Staff lift this tray out of a delivery robot, wash it and drop it back, without tools and without looking closely.

- It lies on a 3 mm metal shelf. Datum: the shelf's centre; x across, y rearward.
- The shelf is 486 mm long, with large rounded corners. Its front notch is 188 wide at the mouth, 120 at the root and 30 deep. Rails 20 mm high stand along its sides, with inner faces at x ±206, and end at y ±193.
- The shelf has a 7.6 mm round hole in the middle, and slots 12 long in x and 8 wide at x ±120.
- Load: 10 kg of dishes, carried by the shelf. Hard braking pushes the tray forward with about 30 N.
- It must hold a small spill, take a loose mat, and cover the shelf's cut edges at front and rear.
- Hot washing water. 12,000 a year.

The shelf carries the weight, so the tray can be thin: 2.5 mm of PC-ABS, injection moulded, with a closed floor. It measures 496 × 409 mm, which leaves 1.5 mm to each rail. The rim is 7.5 mm high, so it holds 5 mm above the floor, and its rounded edges wipe clean. The outline follows the shelf's notch.

Three pegs on the underside place it. Each is 7 mm at the root, nearly straight for 1.5 mm, then coned to 4.4 at 5 mm. The thin tip finds its hole from 1.6 mm off, and the straight root keeps braking from pushing the tray up and out. The middle peg centres it. The outer two sit in the slots, so it cannot turn but can grow in hot weather. Solid pegs, 7 mm thick under a 2.5 mm floor, would leave sink marks in it and slow the moulding. So each is a cross of two upright blades, 1.5 mm thick at the root, which is 60% of the floor. A hole up the middle would do less: the tip has room for only 2.5 mm, which leaves a wall of 2.3 at the root, and the hole would hold wash water. If the middle peg takes all 30 N of braking at the end of its straight root, its blade is stressed to under 4 MPa, and PC-ABS bears about 50.

A lip 2.5 mm thick hangs 5 mm down along front and rear and round the corners. It hides the sheet's edge, and stops before the rails.

CAD program (FreeCAD, mm):

```python
"""Tray."""

import math
import FreeCAD as App
import Part
from FreeCAD import Vector

TRAY_L, TRAY_W, TRAY_CORNER, TRAY_FLOOR, TRAY_H = 496, 409, 68, 2.5, 7.5
TRAY_NOTCH = (92, 58, 30)  # half width at the mouth and at the root, depth
TRAY_LIP, TRAY_LIP_END = (0.3, 2.5, 5), 198  # the lip that covers the shelf's ends: set back, thick, deep; it stops short of the rails
TRAY_PEGS = (-120, 0, 120)
TRAY_PEG = (7, 1.5, 4.4, 5)  # a peg's root, land, tip and length
PEG_BLADE = 1.5  # thickness of a peg's blades at the root


def tan(angle):
    return math.tan(math.radians(angle))


def across(points, x0, x1):
    """A polygon in (y, z), drawn out from x0 to x1."""
    corners = [Vector(x0, y, z) for y, z in points]
    return Part.Face(Part.makePolygon(corners + corners[:1])).extrude(Vector(x1 - x0, 0, 0))


def outline(points):
    """A flat polygon; a third number rounds that corner."""
    edges, ends = [], []
    for before, p, after in zip(points[-1:] + points[:-1], points, points[1:] + points[:1]):
        c = Vector(p[0], p[1], 0)
        a = (Vector(before[0], before[1], 0) - c).normalize()
        b = (Vector(after[0], after[1], 0) - c).normalize()
        r, half = p[2] if len(p) > 2 else 0, a.getAngle(b) / 2
        if r:
            middle = c + (a + b).normalize() * (r / math.sin(half) - r)
            ends.append((c + a * (r / math.tan(half)), middle, c + b * (r / math.tan(half))))
        else:
            ends.append((c, None, c))
    for (start, middle, end), following in zip(ends, ends[1:] + ends[:1]):
        if middle is not None:
            edges.append(Part.Arc(start, middle, end).toShape())
        if (following[0] - end).Length > 1e-6:
            edges.append(Part.LineSegment(end, following[0]).toShape())
    return Part.Face(Part.Wire(edges))


DOWN = Vector(0, 0, -1)


def tray_outline(inset=0):
    mouth, root, depth = TRAY_NOTCH
    w, l = TRAY_W / 2 - inset, TRAY_L / 2 - inset
    # the notch's slanted sides move out as the outline moves in
    shift = inset * math.tan(math.atan2(depth, mouth - root) / 2)
    mouth, root = mouth + shift, root + shift
    corner, convex, concave = TRAY_CORNER - inset, 25 - inset, 25 + inset
    return outline([
        (-w, -l, corner),
        (-mouth, -l, convex),
        (-root, depth - l, concave),
        (root, depth - l, concave),
        (mouth, -l, convex),
        (w, -l, corner),
        (w, l, corner),
        (-w, l, corner),
    ])


def tray_body(inset=0):
    body = tray_outline(inset).translated(Vector(0, 0, inset)).extrude(Vector(0, 0, TRAY_H))
    body = body.makeFillet(5 - inset, [e for e in body.Edges if e.CenterOfMass.z < inset + 0.001])
    if not inset:
        body = body.makeFillet(1.8, [e for e in body.Edges if e.CenterOfMass.z > TRAY_H - 0.001])
    return body


def tray_lips():
    """Along its front and rear, and round the corners."""
    back, t, depth = TRAY_LIP
    height = 2 * depth - 1
    drafted = []
    for inset, taper in ((back, 1), (back + t, -1)):
        low = tray_outline(inset + height * tan(taper)).OuterWire.translated(DOWN * depth)
        high = tray_outline(inset).OuterWire.translated(Vector(0, 0, depth - 1))
        drafted.append(Part.makeLoft([low, high], True, True))
    outer, inner = drafted
    middle = across([(-TRAY_LIP_END, depth), (-TRAY_LIP_END - 4, -depth - 1), (TRAY_LIP_END + 4, -depth - 1), (TRAY_LIP_END, depth)], -TRAY_W, TRAY_W)
    return outer.cut(inner).cut(middle).Solids


def tray_pegs():
    """Each is a cross of two drafted blades, thin enough to leave no sink marks in the floor."""
    root, land, tip, length = TRAY_PEG
    thick, thin = PEG_BLADE / 2, PEG_BLADE / 2 - length * tan(1)
    blade = across([(-thick, 0), (-thin, -length), (thin, -length), (thick, 0)], -root, root)
    cross = blade.fuse(blade.rotated(Vector(0, 0, 0), Vector(0, 0, 1), 90)).removeSplitter()
    turned = turned_part([(0, 0), (root / 2, 0), (root / 2 - land * tan(1), -land), (tip / 2, -length), (0, -length)])
    # the seam lies between the blades
    turned = turned.rotated(Vector(0, 0, 0), Vector(0, 0, 1), 45)
    peg = cross.common(turned).Solids[0]
    return [peg.translated(Vector(x, 0, 0)) for x in TRAY_PEGS]


def turned_part(profile):
    corners = [Vector(x, 0, z) for x, z in profile]
    return Part.Face(Part.makePolygon(corners + corners[:1])).revolve(Vector(0, 0, 0), Vector(0, 0, 1), 360)


part = tray_body().fuse(tray_lips() + tray_pegs())
part = part.cut(tray_body(TRAY_FLOOR))

result = part
Part.show(result)
```
